A robot's forearm has a slanted round mouth at its root, and a motor and belt behind it must be kept free of weld spatter. A fixed 28 mm tube comes out through the mouth's centre, and the forearm rolls about that tube.

The mouth's plane is tilted, so the tube crosses it at 43° to the normal. In that plane, u runs along the tilt and v across, from the tube's axis; towards the outside, the tube leans to −u.

- Opening: an ellipse of 131 x 96 mm, long axis along u. The rim round it reaches 167 x 122.
- M4 threads in the rim: u = 37.6, v = ±47.6; and u = −55.0, v = ±33.7.
- A plastic bush that closes the gap round the tube sits outside, held by M3 screws at u = −6, v = ±18.5.

The only load is the bush's light side pull. 1,000 a year.

This is a flat shield with a hole for the slanted tube, cut square through the sheet. I cut it by laser from 2 mm 5052 aluminium and paint it; it rides on the moving forearm, so it should be light.

The outline is 164 x 120 mm, drawn from six arcs that follow the rim. It laps the opening all round and keeps within 2.5 mm of the rim's outer edge.

A tube at 43° cuts the plane in an oval, and the sheet's thickness lengthens that by 2 × tan 43° = 1.9 mm. The hole is therefore a slot of 42.2 x 29.5 mm, moved 0.9 mm toward −u. Across the slot the tube has 0.75 mm on each side, so it never touches the metal as the forearm rolls. The bush outside covers what gap is left.

Four 4.5 mm holes take the rim's screws, and two of 3.4 mm the bush's.

The part in CadQuery (millimetres):

```python
"""Mouth cover. The fixed tube (GUIDE_D) passes through it at a slant; z = 0 lies on the rim."""

import math
import cadquery as cq

CLEAR = {3: 3.4, 4: 4.5, 5: 5.5, 6: 6.6, 8: 9, 10: 11, 16: 18}  # ISO 273 clearance holes


def polar(radius, angle, centre=(0, 0)):
    return centre[0] + radius * math.cos(math.radians(angle)), centre[1] + radius * math.sin(math.radians(angle))


def grid(us, vs):
    return [(u, v) for u in us for v in vs]


SHEET = 2
GUIDE_D = 28
MOUTH_SLANT = 43
MOUTH_STRETCH = 1 / math.cos(math.radians(MOUTH_SLANT))
MOUTH_COVER = [(38, 0, 44), (19, 10, 50), (-19, 10, 50), (-38, 0, 44), (-19, -10, 50), (19, -10, 50)]
MOUTH_BACK_R, MOUTH_FRONT_R = 55, 52.5  # radii of the rim's screws, seen along the tube: the pair at +u, the pair at -u
MOUTH_SCREWS = [(u * MOUTH_STRETCH, side * v) for u, v in (polar(MOUTH_BACK_R, 60), polar(MOUTH_FRONT_R, 140)) for side in (1, -1)]
MOUTH_BUSH_SCREWS = grid([-6], (-18.5, 18.5))


def tangents(circles):
    """The straight runs (start, end) of a band drawn anticlockwise round circles (u, v, r)."""
    runs = []
    for (u0, v0, r0), (u1, v1, r1) in zip(circles, circles[1:] + circles[:1]):
        out = math.degrees(math.atan2(v1 - v0, u1 - u0) - math.acos((r0 - r1) / math.hypot(u1 - u0, v1 - v0)))
        runs.append((polar(r0, out, (u0, v0)), polar(r1, out, (u1, v1))))
    return runs


def outline(circles):
    """The closed outline of that band."""
    runs = tangents(circles)
    band = cq.Workplane("XY").moveTo(*runs[0][0])
    for (_, end), (onward, _) in zip(runs, runs[1:] + runs[:1]):
        band = band.lineTo(*end).tangentArcPoint(onward, relative=False)
    return band.close()


slant, way = SHEET * math.tan(math.radians(MOUTH_SLANT)), GUIDE_D + 1.5
result = (
    outline(MOUTH_COVER)
    .pushPoints([(-slant / 2, 0)])
    .slot2D(way * MOUTH_STRETCH + slant, way)
    .pushPoints(MOUTH_SCREWS)
    .circle(CLEAR[4] / 2)
    .pushPoints(MOUTH_BUSH_SCREWS)
    .circle(CLEAR[3] / 2)
    .extrude(SHEET)
)
```
